This clear top layer of a stick-on cover lets pipette tips into a 96-well plate and closes behind them. From the centre of the sheet, the wells lie 12 x 8 at 9 mm pitch, with mouths of 6.4 to 7 mm; the plate's top is at least 122.5 x 80.5 mm and its footprint is 127.76 x 85.48 mm. Adhesive lies underneath, except in 5.5 mm windows over the wells and lanes 60.5 to 63 mm out at each end, where the film must fold. The adhesive is 0.03 mm thick; under it a 0.05 mm PET liner shares the film's outline but must stay uncut below the wells' openings and the fold lines. The liner is split 62.5 mm out at each end: its middle is peeled off before use, and its end strips stay on as dry grips unless the ends are to be stuck down. Tips are up to 3 mm across and may push with 1 N. Each end needs a gloved hold at least 7 mm deep that carries a 25 N removal pull if kept, or comes off with at most 12 N to clear the footprint. Water and ethanol splash it, no loose scrap may fall into a well, and 500,000 are needed a year.

The film has to bend at the wells with little lasting set and still pull the cover off, so I use oriented PP 0.05 mm thick. Two crossed 6.4 mm slits per well end at the smallest mouth's rim. The flaps root 2.26 mm from the centre, so a centred 3 mm tip bends them round about 0.76 mm: 0.025/0.76 = 3.3% strain at least, so a small set is to be expected.

The panel is 122 x 81 mm, with a 10 mm tab at each end. The tab lines sit 61 mm out, inside the dry lanes. Each has 23 cuts of 2 mm at 3 mm pitch, leaving 24 ties of 1 mm. At 25 N they share 21 MPa; torn singly, each breaks at about 7 N. Sharp notches 5.5 mm deep start the tear.

An engraved rotary die makes every cut in the film in one turn, with knives at two heights: the outline goes through film and liner, the slits and tab cuts through the film only. The windows and lanes have no adhesive to hold the film up, so these have only the liner's 0.05 mm to stop in, too little to trust to steel rule. The knives remove no material at the wells, so no slugs form there.

The model, in build123d:

```python
"""Face film."""

from build123d import *

PANEL_L = 122
WIDTH = 81
TAB_L = 10
CORNER_R = 0.5
NOTCH_DEPTH = 5.5
NOTCH_SLOPE = 5  # run of the side that chamfers the panel
NOTCH_LEAN = 0.5  # run of the side along the tab
PP_T = 0.05  # oriented, corona-treated face
PITCH = 9
COLUMNS, ROWS = 12, 8
CUT_W = 0.002  # a knife takes nothing out and the cut's edges meet; it is drawn as a hairline
SLIT_L = 6.4  # spans an assay well's mouth; flaps so long come back to 0.3 of flat behind a tip 3 across
PERF_L = 2
PERF_PITCH = 3
PERF_COUNT = 23  # in each tab line
TAB_X = PANEL_L / 2
END_X = TAB_X + TAB_L
EDGE_Y = WIDTH / 2
NOTCH_Y = EDGE_Y - NOTCH_DEPTH
WELLS = GridLocations(PITCH, PITCH, COLUMNS, ROWS)
PERFORATIONS = GridLocations(PANEL_L, PERF_PITCH, 2, PERF_COUNT)


def sheet():
    """Panel, tabs and notches: one outline, cut through all layers together."""
    with BuildSketch() as outline:
        Polygon((0, 0), (END_X, 0), (END_X, EDGE_Y), (TAB_X + NOTCH_LEAN, EDGE_Y), (TAB_X, NOTCH_Y),
                (TAB_X - NOTCH_SLOPE, EDGE_Y), (0, EDGE_Y), align=None)
        mirror(about=Plane.YZ)
        mirror(about=Plane.XZ)
        rows = outline.vertices().group_by(Axis.Y)
        fillet(rows[0] + rows[-1], CORNER_R)
    return outline.sketch


with BuildPart() as film:
    extrude(sheet(), amount=PP_T)
    # A cross over each well makes four flaps
    with BuildSketch():
        with Locations(*WELLS):
            Rectangle(SLIT_L, CUT_W)
            Rectangle(CUT_W, SLIT_L)
    extrude(amount=PP_T, mode=Mode.SUBTRACT)
    # Perforated tab lines, from notch to notch
    with BuildSketch():
        with Locations(*PERFORATIONS):
            Rectangle(CUT_W, PERF_L)
    extrude(amount=PP_T, mode=Mode.SUBTRACT)

result = film.part
```
